One shaft through a focusing box raises and lowers a 4 kg microscope, coarse and fine; 100 a year. Measure from the box's middle along the shaft. Two fixed bushes with 8 mm bores reach from 16 to 36 mm on either side. Beyond them sit the knobs, with 8 mm bores from 36.6 to 48.6 mm, each held by an M3 screw in its centre and a radial M4 set screw at 42.6 mm.

A worm rides on the shaft between −13 and 8.5 mm. Its bore is threaded M10 x 0.5, so that turning the shaft inside it shifts it for fine focus, while a sprung ball in the box keeps the worm from turning. For coarse focus a 2 mm pin in the shaft must take the worm round: the worm's own pin, at 7 mm radius, ends at 11 mm. The worm pushes along the shaft with up to 36 N. All of it goes in through a 22 mm bore.

Strength is no issue here; play is, because the eye sees it as lost focus. Everything that runs is therefore on one piece of stainless bar, turned from its own journals.

The journals are 7.97 mm, 0.03 mm under the bushes' bores. Between them lies the M10 x 0.5 thread, then a collar 18 mm across, from 11.8 to 15.95 mm. The collar does two jobs. It takes the worm's 36 N to the right bush, and a hole through it at 7 mm radius holds the driving pin. At 18 mm it leaves 1 mm of metal outside that hole and still passes the 22 mm bore.

With 0.05 mm between collar and right bush, and as much between the thread's end and the left one, the shaft has 0.1 mm of end play. The worm's push keeps it closed at the collar, unless a knob is pressed harder the other way.

The pin stands 2.5 mm out of the collar and so overlaps the worm's by 1.7 mm. Turned back, the two part for almost a turn, and the thread alone moves the worm.

Each end has a flat 11.5 mm long under the knob's set screw and an M3 thread 8 mm deep. The shaft is 97.2 mm long.

CAD program (CadQuery, mm):

```python
"""Focus shaft. Its collar takes the worm's thrust to the right hub."""

import math
import cadquery as cq

PLAY = 0.05  # gap at each bush, along the shaft
BOX_HALF = 24
HUB_L = 12
MODULE = 1
WORM_D = 16
WORM_TIP_D = WORM_D + 2 * MODULE
FINE_THREAD, FINE_FOCUS_PITCH, SHAFT_COLLAR = 10, 0.5, 11.8
DOG_D = 2
DOG_L = 6
DOG_R = 7
DOG_ANGLE = 16.5
HUB_SPIGOT = 8


def polar(r, degrees):
    return (r * math.cos(math.radians(degrees)), r * math.sin(math.radians(degrees)))


def stud(d, pitch, tip, shoulder):
    """The profile of a male thread, from its chamfered tip to the relief under its shoulder."""
    step, root = math.copysign(pitch, shoulder - tip), d - 1.4 * pitch
    return [(root, tip), (d, tip + 0.7 * step), (d, shoulder - 2 * step), (root, shoulder - 2 * step), (root, shoulder)]


d, end, hub = 7.97, BOX_HALF + HUB_L + 12.6, BOX_HALF - HUB_SPIGOT - PLAY

# A profile of (diameter, z), revolved about Z
profile = [(0, -end), (d - 1, -end), (d, 0.5 - end), (d, -hub), *stud(FINE_THREAD, FINE_FOCUS_PITCH, -hub, SHAFT_COLLAR), (WORM_TIP_D, SHAFT_COLLAR),
           (WORM_TIP_D, hub), (d, hub), (d, end - 0.5), (d - 1, end), (0, end)]
shaft = (
    cq.Workplane("XZ")
    .polyline([(diameter / 2, z) for diameter, z in profile])
    .close()
    .revolve(360, (0, 0, 0), (0, 1, 0))
)

# Hole for the dog, through the collar
shaft = shaft.cut(
    cq.Workplane("XY", origin=(0, 0, SHAFT_COLLAR))
    .moveTo(*polar(DOG_R, -90 - DOG_ANGLE))
    .circle(DOG_D / 2)
    .extrude(DOG_L)
)

# A flat and an axial bore at each end
for side in (1, -1):
    flat = cq.Workplane("XY", origin=(4, 0, side * (end - 11.5))).rect(2, 8).extrude(side * 11.5)
    bore = cq.Workplane("XY", origin=(0, 0, side * (end - 8))).circle(3 / 2).extrude(side * 8)
    shaft = shaft.cut(flat).cut(bore)

result = shaft
```
